Design the upright panel that carries 16 kg of switchgear in a robot's control cabinet, 200 a year. The datum is the middle of its lower edge on the deck, x sideways, to the left as seen from the front, y up. Units are fixed by M4 screws from the front only, given as centre and hole spacing: (-110, 115) 298 × 120; (170, 185) 120 wide; (170, 117) 66 wide; (170, 55) 150 wide; (-130, 315) 236 × 100; (90, 350) 198 high; (205, 350) 178 high. Two rails have screws at y = 580, x = ±258, and at y = 465, x = -258 and 28. M8 threads in the deck lie 22 mm behind the panel's face at x = -220, 0 and 220. Two stays take M6 screws at (-240, 642) and (206, 642), and an M6 earth stud sits at (160, 485). Behind the face 90 mm are free, and the bay is 650 mm wide and 750 mm high. The panel is screwed to the open deck first; then the cabinet is lowered over it, with the stays welded to its wall. Metal cases must be earthed through the panel; the mains units have earth wires as well.

Earthing decides the material. Bare galvanised sheet conducts at every screw, where paint would have to be scraped off, so the panel is 2.5 mm DX51D, laser-cut and folded, without a coating.

It is 560 mm wide and 660 mm high. Both sides and the foot fold 40 mm to the rear, away from the units. The side folds stiffen the sheet under its 16 kg, and the foot takes three M8 screws through Ø9 mm holes. The top stays flat, since the two stays hold it there.

Nobody can reach the back once the cabinet is lowered over the panel, and 2.5 mm of sheet gives an M4 screw fewer than four turns. The 22 fixing points are therefore Ø5.4 mm holes for self-clinching nuts. Three Ø6.6 mm holes serve the stays and the earth stud. The stud's plain hole does not keep a screw from turning, and its head is out of reach behind the panel, so a single earth nut could not be tightened reliably later. Before the panel goes onto the deck, an M6 × 20 screw is therefore put in from the rear and clamped by a nut of its own; the earth lugs go under a second nut. The sheet takes 2.5 mm of the screw's length, the two nuts 10.4 mm, and two lugs with a toothed washer 2.3 mm, which leaves 4.8 mm; a 12 mm screw, long enough for a single nut, would be 3.2 mm short.

CAD program (FreeCAD, mm):

```python
"""Backplate. Lies on its face, x along the cabinet, y up from the deck; foot and edges fold away from the switchgear."""

import math

import FreeCAD as App
import Part
from FreeCAD import Vector

CLEAR = {3: 3.4, 4: 4.5, 5: 5.5, 6: 6.6, 8: 9, 10: 11, 12: 13.5, 16: 17.5}
CLINCH = {4: dict(hole=5.4, d=7.9, h=2), 6: dict(hole=8.7, d=11, h=4)}  # self-clinching nuts
PLATE_W = 560
PLATE_H = 660
PLATE_T = 2.5
PLATE_FOLD = 40
PLATE_BOLTS = (-220, 0, 220)
PLATE_STUD = (160, 485)
STAY_SCREWS = [(x, PLATE_H - 18) for x in (-240, 206)]
UNITS = {
    "Drive supply": dict(at=(-110, 115), size=(278, 178, 64), holes=(298, 120)),
    "Line filter": dict(at=(170, 185), size=(100, 55, 45), holes=(120, 0)),
    "Precharge resistor": dict(at=(170, 117), size=(50, 16, 16), holes=(66, 0)),
    "Brake resistor": dict(at=(170, 55), size=(135, 40, 20), holes=(150, 0)),
    "Robot controller": dict(at=(-130, 315), size=(220, 140, 70), holes=(236, 100)),
    "Lift drive": dict(at=(90, 350), size=(55, 170, 150), holes=(0, 198)),
    "Buffer battery": dict(at=(205, 350), size=(85, 150, 110), holes=(0, 178)),
}
DIN_END = 7
DIN_RAILS = {"Mounting rail": dict(at=(0, 580), l=530), "Terminal rail": dict(at=(-115, 465), l=300)}


def grid(dx, dy, nx=2, ny=2):
    nx, ny = nx if dx else 1, ny if dy else 1
    return [((i - (nx - 1) / 2) * dx, (k - (ny - 1) / 2) * dy) for i in range(nx) for k in range(ny)]


def fold(edge, outward, length, height, t, r):
    """A flange that rises from a sheet lying on z = 0; edge is the middle of its outer face, seen from above."""
    way = Vector(outward[0], outward[1], 0)
    along = way.cross(Vector(0, 0, 1))
    start = Vector(edge[0], edge[1], 0) - along * (length / 2)

    def point(out, up):
        return start + way * out + Vector(0, 0, up)

    def on_bend(radius):
        k = radius * math.sqrt(0.5)
        return point(-r - t + k, r + t - k)

    profile = Part.Wire([
        Part.Arc(point(-r - t, 0), on_bend(r + t), point(0, r + t)).toShape(),
        Part.LineSegment(point(0, r + t), point(0, height)).toShape(),
        Part.LineSegment(point(0, height), point(-t, height)).toShape(),
        Part.LineSegment(point(-t, height), point(-t, r + t)).toShape(),
        Part.Arc(point(-t, r + t), on_bend(r), point(-r - t, t)).toShape(),
        Part.LineSegment(point(-r - t, t), point(-r - t, 0)).toShape(),
    ])
    return Part.Face(profile).extrude(along * length)


def unit_screws(u):
    return [(u["at"][0] + x, u["at"][1] + y) for x, y in grid(*u["holes"])]


def rail_screws(rail):
    return [(rail["at"][0] + x, rail["at"][1]) for x, _ in grid(rail["l"] - 2 * DIN_END, 0)]


def plate_nuts():
    return [p for u in UNITS.values() for p in unit_screws(u)] + [p for rail in DIN_RAILS.values() for p in rail_screws(rail)]


bend = 2 * PLATE_T
plate = Part.makeBox(PLATE_W - 2 * bend, PLATE_H - bend, PLATE_T, Vector(-PLATE_W / 2 + bend, bend, 0))
holes = [Part.makeCylinder(CLINCH[4]["hole"] / 2, PLATE_T, Vector(x, y, 0)) for x, y in plate_nuts()]
# earth stud, a screw from the rear with a nut of its own, and the stays' screws
holes += [Part.makeCylinder(CLEAR[6] / 2, PLATE_T, Vector(x, y, 0)) for x, y in [PLATE_STUD, *STAY_SCREWS]]

folds = [fold((0, 0), (0, -1), PLATE_W - 2 * bend, PLATE_FOLD, PLATE_T, PLATE_T)]
for side in (-1, 1):
    folds.append(fold((side * PLATE_W / 2, (PLATE_H + bend) / 2), (side, 0), PLATE_H - bend, PLATE_FOLD, PLATE_T, PLATE_T))
plate = plate.multiFuse(folds).removeSplitter()

for x in PLATE_BOLTS:
    holes.append(Part.makeCylinder(CLEAR[8] / 2, PLATE_T, Vector(x, 0, PLATE_FOLD / 2 + 2), Vector(0, 1, 0)))

result = plate.cut(holes)
Part.show(result)
```
